A belt pulley on a helicopter's drive motor is keyed to a 40 mm shaft and needs an end stop, so that it can't creep off. The shaft ends 1 mm inside the pulley's flat hub face, which is 64 mm across with a 40 mm bore and a keyway reaching 23.3 mm from the axis; one central M12 screw with an 18 mm head goes into the shaft and is tightened to 10 kN. It turns at up to 4,800 rpm, and ten are needed a year.

A standard M12 washer is only 24 mm across and would drop into the 40 mm bore. This stop has to bridge the bore and press on the hub.

At 56 mm across it reaches well past the keyway and stays inside the 64 mm hub face. The 13 mm hole leaves the M12 screw a little room, so the shaft alone centres the pulley; the key only drives it.

The 1 mm gap over the shaft's end means that the washer really clamps the pulley, but also that it is bent like a small bridge. At 10 kN the bending across its diameter is about 52 N m. With 6 mm of thickness that gives 200 MPa, which C45 bears; 3 mm would give 800 MPa and dish.

It is turned, drilled and parted off from bar in one simple job. Being round, it adds hardly any unbalance.

CAD program (CadQuery, mm):

```python
"""Pulley washer."""

import cadquery as cq

start = 0
outside = 56
inside = 13
height = 6
edge = 0.5

result = (
    cq.Workplane("XY", origin=(0, 0, start))
    .circle(outside / 2)
    .circle(inside / 2)
    .extrude(height)
    .edges("%CIRCLE")
    .chamfer(edge)
)
```
